Holds the end of an open timing belt that pulls a telescopic arm out or in, and also serves as the arm's end stop.
- Belt: AT5, 8 mm wide, back 1.5 thick; teeth 1.2 high and 3.4 wide at the root, 5 pitch. Pull up to 350 N. Its steel cords carry 24 V or data, and must stay insulated from the clamp.
- The belt's back lies on a flat metal seat. Four M3 screws come up through it, 20 apart along the belt and 14 across.
- A web slides past 7.5 above the seat. Other parts pass 11.2 to one side of the belt's centreline and 11 to the other.
- Stop: a 14 mm round rubber buffer meets the clamp's end face, 15 from its middle. The drive can lean on it with 700 N.
- The user's fitters change belts with hand tools.
- Eight in each machine, 2,400 a year.

Friction alone would let a smooth belt creep, so the teeth should carry the pull. The length of 30 mm follows from the stop faces and takes six teeth, at 350/6 = 58 N each.

I mill the clamp from 6061 flat bar, 6.5 mm thick and 20 mm wide, which leaves 1 mm to the sliding web. A groove 8.2 mm wide and 1.4 mm deep takes the belt's back. It is 0.1 mm shallower than the back is thick, so the screws pinch the belt before the clamp touches its seat. Across it lie six pockets, 3.4 mm wide and 2.8 mm deep, just deeper than the belt's full 2.7 mm. Their round ends lie beyond the belt's edges, so each tooth bears over its whole width. The edges of groove and pockets are deburred, so that they don't cut through to the live cords. A belt that was slit to width can still have a cord bare at its side, 0.1 mm from the groove's wall. So the fitter checks each clamped belt with a meter, unplugged, before it gets power, and changes one whose cords touch the clamp.

The M3 threads run through the clamp itself. No nuts are needed in the narrow gap.

The part in CadQuery (millimetres):

```python
"""Belt clamp. y = 0 lies on the belt's seat. It holds six of the belt's teeth, and its end is the stroke's stop."""

import cadquery as cq

SIDES = (1, -1)
BELT_PITCH = 5
CLAMP = (30, 6.5, 20)
CLAMP_GROOVE = (8.2, 1.4)
CLAMP_GAP = (11.6, 3.4, 2.8)
CLAMP_SCREWS = [(s * 10, t * 7) for s in SIDES for t in SIDES]
SCREW_D = 3

CLAMP_TEETH_X = [(k + 0.5) * BELT_PITCH - CLAMP[0] / 2 for k in range(CLAMP[0] // BELT_PITCH)]

groove = cq.Workplane("XZ").rect(2 * CLAMP[0], CLAMP_GROOVE[0]).extrude(-CLAMP_GROOVE[1])

result = (
    cq.Workplane("XZ")
    .rect(CLAMP[0], CLAMP[2])
    .extrude(-CLAMP[1])
    .cut(groove)
    # In (x, z): a pocket for each of the belt's teeth.
    .pushPoints([(x, 0) for x in CLAMP_TEETH_X])
    .slot2D(CLAMP_GAP[0], CLAMP_GAP[1], 90)
    .cutBlind(-CLAMP_GAP[2])
    .pushPoints(CLAMP_SCREWS)
    .circle(SCREW_D / 2)
    .cutBlind(-CLAMP[1])
)
```
